An owner changes the direction in which the pool cleaner turns by moving one pin between two holes, by hand and from below.

Take the hole's axis and the roof of the well under it as datum. A boss with a 10 mm hole rises 16.5 mm above the roof. The well's walls stand 14 mm ahead of the axis and 13 behind, 16 toward the cleaner's middle and 10 outward; the other well is its mirror image. The well is open 32 mm below the roof. Above the boss, the axle's roller bears on the pin from behind: it is 11.4 mm thick, its centre is 25 mm above the roof, and its axis is 10.65 behind the pin's. The axle swings about the pin, and stands 7 degrees askew when it bears on it. There is 36 mm of height.

The push is fore and aft, an estimated 145 N when the cleaner hits a wall. The pin must not fall out. Pool water, 20,000 a year.

Snapping in and out by hand asks for a springy plastic, so the pin is moulded in acetal, parted along its length.

The shank is 9.8 mm thick and ends 28.5 mm above the roof, past the roller's centre. A slit splits it into two legs. Barbs on the legs stand 0.4 mm over the hole's edge on top of the boss; the slit is 2.4 mm wide there, enough for both to spring in.

A split pin is strong only along its slit, so its angle matters. The head is an oblong of 12.8 × 25.4 mm. It fits either well only lengthwise, since the outer wall is just 10 mm away, and can twist by 4 degrees at most. The push then meets the legs on edge. But the roller lies askew and touches only one side of the slit, so one leg must bear it alone: 145 N × 8.5 mm above the boss, with 134 mm⁴, gives about 44 MPa. Acetal yields at about 65 MPa, so the leg holds a hit, though with little to spare for many thousands of them.

A blade 2.8 mm thick reaches 29 mm down the well for the fingers, and stays inside it.

The model, in build123d:

```python
"""Lock pin."""

import math
from build123d import *

WALL = 2.6
DRAFT = 0.6  # degrees, on long ribs, bosses and cores
SEAM_Z = 81  # shell meets base at the height of the axles
FLOOR_Z = 24
LOCK_D = 10
LOCK_Z = 56
LOCK_TOP = 72.5
WELL_ASTERN = 13
LOCK_HEAD_W, LOCK_HEAD_PLAY = 12.8, 0.3  # its head fits the well only lengthwise
CUT = Mode.SUBTRACT
CLIP = Mode.INTERSECT


def inset(corners, by):
    """The corners (x, y, radius) of an anticlockwise outline, moved inward."""
    moved = []
    for k, (x, y, *radius) in enumerate(corners):
        here = Vector(x, y)
        come, go = (here - Vector(corners[k - 1][:2])).normalized(), (Vector(corners[(k + 1) % len(corners)][:2]) - here).normalized()
        spot = here + Vector(-come.Y - go.Y, come.X + go.X) * (by / (1 + come.dot(go)))
        moved.append((spot.X, spot.Y, *(max(r - by * math.copysign(1, come.cross(go).Z), 0.4) for r in radius)))
    return moved


def outline(corners, z=0.0):
    """A closed wire through corners (x, y), each rounded if it has a radius."""
    edges, ends = [], []
    for k, (x, y, *radius) in enumerate(corners):
        here = Vector(x, y, z)
        back, ahead = ((Vector(*corners[j % len(corners)][:2], z) - here).normalized() for j in (k - 1, k + 1))
        half = math.acos(max(-1, min(1, back.dot(ahead)))) / 2
        run = radius[0] / math.tan(half) if radius else 0
        middle = here + (back + ahead).normalized() * (radius[0] / math.sin(half) - radius[0]) if radius else None
        ends.append((here + back * run, middle, here + ahead * run))
    for (start, middle, end), following in zip(ends, ends[1:] + ends[:1]):
        if middle is not None:
            edges.append(Edge.make_three_point_arc(start, middle, end))
        if (following[0] - end).length > 1e-6:
            edges.append(Edge.make_line(end, following[0]))
    return Wire(edges)


def oblong(x0, x1, y0, y1, *radius):
    return [(x0, y0, *radius), (x1, y0, *radius), (x1, y1, *radius), (x0, y1, *radius)]


def mirrored(half):
    """A whole outline from its right half."""
    return half + [(-x, *rest) for x, *rest in reversed(half) if x]


def between(first, z0, second, z1, plane=Plane.XY):
    return Solid.make_loft([outline(first, z0), outline(second, z1)], ruled=True).moved(plane.location)


def prism(corners, z0, z1, draft=0.0, plane=Plane.XY):
    """The outline at z0, drawn to z1 and narrowing by the draft."""
    if draft:
        return between(corners, z0, inset(corners, abs(z1 - z0) * math.tan(math.radians(draft))), z1, plane)
    return Solid.extrude(Face(outline(corners, z0)), (0, 0, z1 - z0)).moved(plane.location)


def turned(profile, at=(0, 0), plane=Plane.XY):
    """The profile (r, z) revolved about an upright axis."""
    return Solid.revolve(Face(outline(profile)).moved(Plane.XZ.location), 360, Axis.Z).moved(plane.location * Pos(*at))


def both_ways(corners, reach, plane, draft=DRAFT):
    """A rib drawn to both sides of a parting plane."""
    return [prism(corners, 0, side * reach, draft, plane) for side in (-1, 1)]


r, length, catch = LOCK_D / 2 - 0.1, SEAM_Z + 3.5 - LOCK_Z, LOCK_TOP - LOCK_Z
with BuildPart() as barbs:
    add(turned([(0, catch), (r + 0.05, catch), (r + 0.5, catch + 0.45), (r + 0.5, catch + 1), (r - 0.05, catch + 4), (0, catch + 4)]))
    add(prism(oblong(-r - 1, r + 1, -1.8, 1.8), 0, length), mode=CLIP)
with BuildPart() as pin:
    add(turned([(0, -1), (r, -1), (r, length - 1), (r - 0.7, length), (0, length)]))
    add(both_ways(oblong(-LOCK_HEAD_W / 2, LOCK_HEAD_W / 2, -WALL, 0, 0.5), WELL_ASTERN - LOCK_HEAD_PLAY, Plane.XZ))  # keys it, so that the axle's push meets a leg on edge
    add([barbs.part, prism(oblong(-r - 1, r + 1, FLOOR_Z + 3 - LOCK_Z, -1, 1), -1.4, 1.4, plane=Plane.XZ)])  # with a grip that fingers reach from below
    add(prism(mirrored([(1.6, 0.6, 1.4), (0.9, length + 1)]), -r - 1, r + 1, plane=Plane.XZ), mode=CUT)  # the two legs spring together

result = pin.part
```
